The mower's cutting chamber is open at front and rear, where grass enters and leaves. Close each opening with something that gives way to grass but hinders thrown stones.

Heights are measured down from the deck's top. The deck's end has a steel lip, 30 mm deep, with five 6.6 mm holes 128 mm apart, 19 mm down. A steel strip of 550 × 20 mm with the same holes clamps the piece against the lip's inner face. The deck's side walls are 556 mm apart inside. The blade cuts 84 mm down and the chamber's wall ends at 88 mm. The blade's tips pass 40 mm behind the front piece, and the wings on them rise to 72 mm down. At the lowest setting, firm ground is 94 mm down.

It meets sun, petrol vapour, wet grass and frost, and it drags over stubble. Front and rear take the same piece: 3,000 a year.

A stiff guard would flatten the grass before the blade reaches it, so this is a flexible sheet. EPDM stands sun, water and frost. It is weaker against fuel, but only vapour is expected here.

The sheet is 550 mm wide, which leaves 3 mm at each side wall, and 3 mm thick. It is 82 mm high and starts 10 mm above the holes, level with the clamping strip. Its lower edge then hangs 91 mm down: below both blade and chamber wall, yet 3 mm clear of firm ground at the lowest cut.

That edge is straight, with 25 plain slits, 14 mm deep and 22 mm apart. The tongues between them bend one by one, so a tuft does not lift the whole flap. V-shaped notches of that depth would end 77 mm down, 7 mm above the blade's cutting plane, and at that plane they would leave half the width open to stones, in gaps of 11 mm. Five 6.6 mm holes match the lip.

With a strip 20 mm high, the front flap can reach the blade. It hangs 62 mm below such a strip; when grass pushes its edge back 43 mm, the edge is 29 + √(62² − 43²) = 74 mm down, level with the wings and 3 mm inside the blade's circle. So the strip's designer is asked to make the front one 40 mm high instead of 20, with its holes still 10 mm below its top, and the front flap must not be fitted without it. The flap then hangs 42 mm below it, and at the wings' top reaches back only √(42² − 23²) = 35 mm, which clears the blade by 5 mm.

One cutting die makes outline, slits and holes in a stroke, which suits 3,000 flat pieces a year. Whether it holds back stones must be shown in a thrown-object test.

The model below draws the slits 0.2 mm wide; the die's knives cut them without width.

The part in FreeCAD (millimetres):

```python
"""Flap. About its row of bolts; the lower edge is slit into tongues."""

import FreeCAD as App
import Part
from FreeCAD import Vector

CLEAR = {3: 3.4, 4: 4.5, 6: 6.6, 8: 9, 10: 10.5, 12: 13.5}  # clearance holes by thread
FLAP_T = 3
FLAP_W = 550
FLAP_H = 82
FLAP_BOLTS = 5
FLAP_BOLT_PITCH = 128
STRIP_W = 20
FLAP_BOLT_Y = [(k - (FLAP_BOLTS - 1) / 2) * FLAP_BOLT_PITCH for k in range(FLAP_BOLTS)]
FLAP_SLITS, SLIT_H, SLIT_W = 25, 14, 0.2  # knife cuts; the width is only for the model

low = STRIP_W / 2 - FLAP_H
flap = Part.makeBox(FLAP_W, FLAP_H, FLAP_T, Vector(-FLAP_W / 2, low, 0))

cuts = []
for k in range(FLAP_SLITS):
    x = (k - (FLAP_SLITS - 1) / 2) * FLAP_W / FLAP_SLITS
    cuts.append(Part.makeBox(SLIT_W, 2 * SLIT_H, FLAP_T + 2,
                             Vector(x - SLIT_W / 2, low - SLIT_H, -1)))  # half of it lies below the edge
for y in FLAP_BOLT_Y:
    cuts.append(Part.makeCylinder(CLEAR[6] / 2, FLAP_T + 2, Vector(y, 0, -1)))

result = flap.cut(cuts)
Part.show(result)
```
